Oil must be let out of a sealed transformer tank through a plug low on its front. The thin wall cannot hold a thread, so the plug needs a seat of its own.

- Wall: flat, 3 mm mild steel, with a 29 mm hole. The seat stands on its outer face, concentric with the hole, and the joint must be oil-tight.
- Plug: M27 × 2, with a threaded end 16 mm long under a 36 mm hexagon. The hexagon's flat face is tightened on the seat with 40 N·m.
- Seal: an O-ring, 23.6 mm bore and 2.9 mm thick, under the hexagon, in a port to ISO 6149.
- The plug must not reach into the tank.
- Pressure: up to 32 kPa, gas and oil together.
- Keep within 50 mm of the hole's axis; the floor's edge lies below and fins overhang above.
- Outdoors, −25 to +40 °C.
- Make 1,500 a year.

I turn this boss from S235 bar: thread, seal cone and seat are all round about one axis, and the steel welds to the wall.

It is 44 mm across and 22 mm long. Outside the M27 thread that leaves 8.5 mm of metal, and the foot covers the 29 mm hole with 7.5 mm to spare all round for the weld. The plug's 16 mm end stops 6 mm short of the foot, so it never enters the tank.

The mouth opens to 29.4 mm and narrows at 15° a side over 3.1 mm, as the port standard asks. The O-ring is squeezed into this cone. Around it the top is flat, and the hexagon lands there metal on metal, on a ring about 3 mm wide. The squeeze of the rubber is therefore set by the cone and not by how hard someone pulls the spanner. Thread and seat are masked when the tank is painted.

The model, in CadQuery:

```python
"""Drain boss: its foot lies on z = 0, and +z points out from the wall along the hole's axis."""

from math import radians, tan
import cadquery as cq

DRAIN_BOSS_D = 44
DRAIN_BOSS_L = 22
DRAIN_M = 27
MOUTH = 0.5
PORT_FLARE = 1.2
PORT_CONE_H = 3.1
PORT_ANGLE = 15


def lean(height, angle):
    """What a cone at this angle to the axis gains in radius over this height."""
    return height * tan(radians(angle))


PORT_STEP = PORT_FLARE - lean(PORT_CONE_H, PORT_ANGLE)
PORT_DEPTH = PORT_CONE_H + PORT_STEP
outer_d = DRAIN_BOSS_D
m = DRAIN_M
height = DRAIN_BOSS_L

r, bore = outer_d / 2, m / 2
result = (
    cq.Workplane("XZ")
    .polyline([
        (bore, 0),
        (r, 0),
        (r, height - MOUTH),
        (r - MOUTH, height),
        (bore + PORT_FLARE, height),
        (bore + PORT_STEP, height - PORT_CONE_H),
        (bore, height - PORT_DEPTH),
    ])
    .close()
    .revolve(360, (0, 0, 0), (0, 1, 0))
)
```
